- Closes the front of a pet nail grinder against claw dust and carries its removable guard. Heights count from this part's rim.
- Handle: spigot 34.3 mm across at the rim, 33.7 at its top, 5 high, bore 31, with small crush ribs. Notches 1.5 wide and 3 deep, left and right, must stop rotation.
- Chassis: seat at 24.5, with screw holes 7.1 left and right of the axis for 2.2 mm screws. A 9.2 mm tube rises through it. Below the seat, the chassis is 29.4 mm across up to 16.5 and 27.2 up to 19.7, then narrows to 24.2 at 21.2.
- Guard: rests on a 30 mm ring at 21.5. Bore 21.6 narrowing to 21.4 at 33. Two lugs, front and back, 1.5 wide, reach in to radius 9.85 between 27 and 31. It must free with a 40 degree anticlockwise twist and not work loose.
- A hex key reaches the axis from the side at 35.7.
- 5 N sideways on the guard, 49 up.
- 100,000 a year.

Dust must not reach the motor, yet a bayonet needs windows. So the two are kept apart: a closed dome with a 1.5 mm floor screws down on the chassis, and an open ring on top of it carries the guard. The windows lead only into this cup, which can be brushed out. The ring ends at 33, below the hex key's path.

The part is moulded in ABS, with two slides for the windows. Each lug drops through an entry 3 mm wide, flared to 5.4 at the top, then turns under a roof 1.7 mm thick with 0.3 mm of play.

A tongue in each window carries a bump that overlaps the lug by 0.3 mm. With a rigid root its strain is 1.5 × 1.17 × 0.3 / 5.7² = 1.6%, so its life needs testing. The lug leaves toward the tongue's root, where a steep flank could jam; that flank has 20 degrees, the other 35.

Two keys 1.2 mm wide enter the handle's notches.

The model, in CadQuery:

```python
"""Collar."""

import cadquery as cq
from math import atan, degrees, radians, tan

DRAFT, PLAY, ROOT_R = 1, 0.15, 0.4  # of the mouldings: degrees, play a side, inside corners
WALL = 2
THIN_WALL = 1.5
SPIGOT_H = 5
SPIGOT_BORE = 31
KEY_W = 1.2
KEY_H = 3
COLLAR_D, COLLAR_TOP_D, COLLAR_H, SHOULDER_H = 38, 36, 18, 1
RING_D, RING_H = 30, 21.5
COLLAR_WALL, DOME_D, DOME_H, FLOOR_H = 1.7, 27.2, 23.2, 26  # a closed dome over the motor
NOSE_D, NOSE_BORE, NOSE_H = 21.3, 17.2, 33  # the ring on it that carries the guard
BAND_H = 2.5
SLOT_W, SLOT_H = 1.5, 9.5
GUARD_WALL = 1.2
LUG_R = 9.85
TWIST = 40
ENTRY_W = 3
FLARE = 1.2
TONGUE_R, TONGUE_GAP, DETENT = 9.7, 0.7, 0.3  # a sprung detent holds each lug at its stop
ON_RAMP, OFF_RAMP = 35, 20  # the detent's flanks; the lug leaves toward the tongue's root, so that flank is the flatter one
TUBE_D = 9.2
COLLAR_SCREWS = 14.2
WELL_D = 4.8
SCREW_HOLE = 2.4
LUG_ANGLE = degrees(atan(SLOT_W / 2 / LUG_R))
WINDOW_H = RING_H + SLOT_H + 2 * PLAY - FLOOR_H


def lean(height, angle=DRAFT):
    return height * tan(radians(angle))


def collar_r(height):
    return (COLLAR_D + (COLLAR_TOP_D - COLLAR_D) * height / COLLAR_H) / 2


def section(*points):
    """A half section through (radius, height) points; a third number rounds that corner."""
    half = cq.Sketch().polygon([p[:2] for p in points + points[:1]])
    for p in points:
        if p[2:]:
            half.reset().vertices(cq.selectors.NearestToPointSelector(p[:2])).fillet(p[2])
    return cq.Workplane("XZ").placeSketch(half)


def turn(half, angle=360):
    return half.revolve(angle, (0, 0, 0), (0, 1, 0))


def about_z(body, angle):
    return body.rotate((0, 0, 0), (0, 0, 1), angle)


def collar_room():
    skirt, ring, dome = COLLAR_D / 2 - COLLAR_WALL, RING_D / 2 - GUARD_WALL, DOME_D / 2 - GUARD_WALL
    shoulder, knee, floor = COLLAR_H - THIN_WALL, RING_H - COLLAR_WALL, FLOOR_H - THIN_WALL
    room = turn(section((0, 0), (skirt + ROOT_R, 0), (collar_r(ROOT_R) - COLLAR_WALL, ROOT_R), (collar_r(shoulder) - COLLAR_WALL, shoulder, ROOT_R),
                        (ring + lean(BAND_H), shoulder + SHOULDER_H, ROOT_R), (ring, knee, 1), (dome, knee + ring - dome, 1),
                        (dome - lean(WALL), floor - WALL, 1), (dome - WALL, floor, 1), (0, floor)))
    spread = 2 * lean(COLLAR_H, DRAFT / 2)
    key = (  # keys against turning
        cq.Workplane("XY", origin=(SPIGOT_BORE / 2 + WALL, 0, SPIGOT_H - KEY_H + 2 * PLAY))
        .rect(2 * WALL, KEY_W)
        .workplane(offset=COLLAR_H)
        .rect(2 * WALL + spread, KEY_W + spread)
        .loft(ruled=True)
    )
    return room.cut(key).cut(about_z(key, 180))


def dust_cup():  # the room inside the nose: open above, and shut off from the works by its floor
    depth = NOSE_H - FLOOR_H
    well = WELL_D / 2 - PLAY
    cup = cq.Workplane(obj=cq.Solid.makeCone(NOSE_BORE / 2 - lean(depth), NOSE_BORE / 2, depth, cq.Vector(0, 0, FLOOR_H)))
    for x in (-COLLAR_SCREWS / 2, COLLAR_SCREWS / 2):  # room for the screws' heads
        cup = cup.union(cq.Workplane(obj=cq.Solid.makeCone(well, well + lean(depth), depth, cq.Vector(x, 0, FLOOR_H))))
    return cup


def sector(r, foot, top, start, end):
    """All outside a radius, between two heights and two angles counted from the front."""
    ring = turn(section((r, foot), (NOSE_D, foot), (NOSE_D, top), (r, top)), end - start)
    return about_z(ring, start - 90)


def bayonet():  # a flared entry, then a window under a roof; the tongue in the window carries the detent
    end, top, tongue, tongue_h = TWIST + LUG_ANGLE, FLOOR_H + WINDOW_H, FLOOR_H + TONGUE_GAP, WINDOW_H - 2 * TONGUE_GAP
    high, side = LUG_R + DETENT - TONGUE_R + 0.1, SLOT_W / 2 + PLAY
    on, off = (high / tan(radians(ramp)) for ramp in (ON_RAMP, OFF_RAMP))
    entry = (
        cq.Workplane("XZ")
        .polyline([(side - ENTRY_W, FLOOR_H), (side, FLOOR_H), (side, NOSE_H - FLARE), (side + FLARE, NOSE_H),
                   (side - ENTRY_W - FLARE, NOSE_H), (side - ENTRY_W, NOSE_H - FLARE)])
        .close()
        .extrude(NOSE_D)
    )
    detent = (
        cq.Workplane("XY", origin=(LUG_R + DETENT, 0, tongue))
        .polyline([(0, 0), (-high, on), (-high, -off)])
        .close()
        .extrude(tongue_h)
    )
    return (
        about_z(entry, TWIST)
        .intersect(sector(TONGUE_R, FLOOR_H, NOSE_H, 0, 90))
        .union(sector(TONGUE_R - THIN_WALL, FLOOR_H, top, -LUG_ANGLE, end))
        .cut(sector(TONGUE_R - WALL, tongue, tongue + tongue_h, LUG_ANGLE / 4, end + 1))
        .union(sector(TONGUE_R, FLOOR_H, top, -LUG_ANGLE, end + 1))
        .cut(about_z(detent, 1.9 * LUG_ANGLE - 90))
        .union(sector(TONGUE_R - THIN_WALL, FLOOR_H, top, -LUG_ANGLE, LUG_ANGLE / 4))  # the detent ends with the tongue's tip
    )


ring, dome, nose = RING_D / 2, DOME_D / 2, NOSE_D / 2
collar = turn(section((0, 0), (COLLAR_D / 2, 0), (COLLAR_TOP_D / 2, COLLAR_H, 1), (ring + lean(BAND_H), COLLAR_H + SHOULDER_H, ROOT_R),
                      (ring, RING_H, ROOT_R), (dome, RING_H), (dome - lean(DOME_H - RING_H), DOME_H, 1), (nose, FLOOR_H),
                      (nose - lean(NOSE_H - FLOOR_H), NOSE_H, ROOT_R), (0, NOSE_H)))
collar = collar.cut(collar_room()).cut(dust_cup())
lock = bayonet()
collar = collar.cut(lock).cut(about_z(lock, 180))
collar = collar.cut(cq.Workplane("XY").circle(TUBE_D / 2 + 0.1).extrude(NOSE_H))  # it centres the chassis's tube
collar = collar.cut(
    cq.Workplane("XY")
    .pushPoints([(-COLLAR_SCREWS / 2, 0), (COLLAR_SCREWS / 2, 0)])
    .circle(SCREW_HOLE / 2)
    .extrude(NOSE_H)
)

result = collar
```
